A plain bearing for each end of a pool robot's rear roller. Datum: the roller's axis; z = 0 on the outer face of the chassis seat, positive outward.

- Seat: 29.0 mm bore at z = 0, tapering to 28.7 at its inner end, z = -14.8. It is open to the rear by a slot 25.2 mm wide at z = 0 and 24.9 at the inner end, through which the roller is slid in sideways.
- Acetal journal: 24.0 mm at z = -15, tapering to 23.6 at z = 2.5, where the wheel begins. The roller's flange ends at z = -15.5.
- The bearing goes on from outside after the roller, over a hexagon 19 mm across flats, and then locks the roller in.
- 200 N radial when a track jams, 46 rpm.
- Must not turn in its seat.
- Sandy water, no grease.
- 60,000 a year.

The slot lets the 24 mm journal in sideways; the full round of this bushing then keeps it from coming out. So it is a closed sleeve with a bore that also clears the hexagon's 22 mm corners.

HDPE suits it: it does not swell in water and slides on wet acetal. The pressure is low, 200 N over 24 x 17 mm, or 0.5 MPa. Bore and journal taper alike, with 0.4 mm between them on the diameter. The press fit closes the bore by up to 0.1 mm, which leaves about 0.3 mm for sand.

The barrel is 15 mm long and 0.1 mm over the seat's size, so it presses in. Its wall is a little over 2 mm. A flange, 35 mm across and 2 mm thick, stops it on the seat and leaves 0.5 mm to the wheel. Two ribs on the barrel stand in the slot, 0.15 mm from its sides, and stop it from turning.

CAD program (CadQuery, mm):

```python
"""Rear bushing. Its flange lies at z = 0 on the chassis seat; two ribs stand in the seat's slot, which opens toward +x, the robot's rear."""

import math
import cadquery as cq

REAR_JOURNAL_R = 12
PLAY = 0.2
PRESS = 0.1
REAR_SEAT_R = 14.5
REAR_SEAT_END = 159
CHEEK_IN = 144.5
DRAFT = 0.6


def tan(degrees):
    return math.tan(math.radians(degrees))


def rib(u0, u1, v0, v1, length):
    """A rib hanging from z = 0 to -length; its draft narrows it downward."""
    inset = length * tan(DRAFT)
    return (
        cq.Workplane("XY", origin=((u0 + u1) / 2, (v0 + v1) / 2, 0))
        .rect(u1 - u0, abs(v1 - v0))
        .workplane(offset=-length)
        .rect(u1 - u0 - 2 * inset, abs(v1 - v0) - 2 * inset)
        .loft(ruled=True)
    )


length = REAR_SEAT_END - CHEEK_IN + 0.5
seat_r = REAR_SEAT_R + PRESS / 2
bore_r = REAR_JOURNAL_R + PLAY

bushing = (
    cq.Workplane("XZ")
    .polyline([
        (0, -length),
        (seat_r - length * tan(DRAFT), -length),
        (seat_r, 0),
        (REAR_SEAT_R + 3, 0),
        (REAR_SEAT_R + 3, 2),
        (0, 2),
    ])
    .close()
    .revolve(360, (0, 0), (0, 1))
)
for s in (1, -1):
    bushing = bushing.union(rib(5, 11.5, s * (REAR_JOURNAL_R - 1.8), s * (REAR_JOURNAL_R + 0.45), length))

bore = (
    cq.Workplane("XZ")
    .polyline([(0, -length), (bore_r, -length), (bore_r - (length + 2) * tan(DRAFT), 2), (0, 2)])
    .close()
    .revolve(360, (0, 0), (0, 1))
)

result = bushing.cut(bore)
```
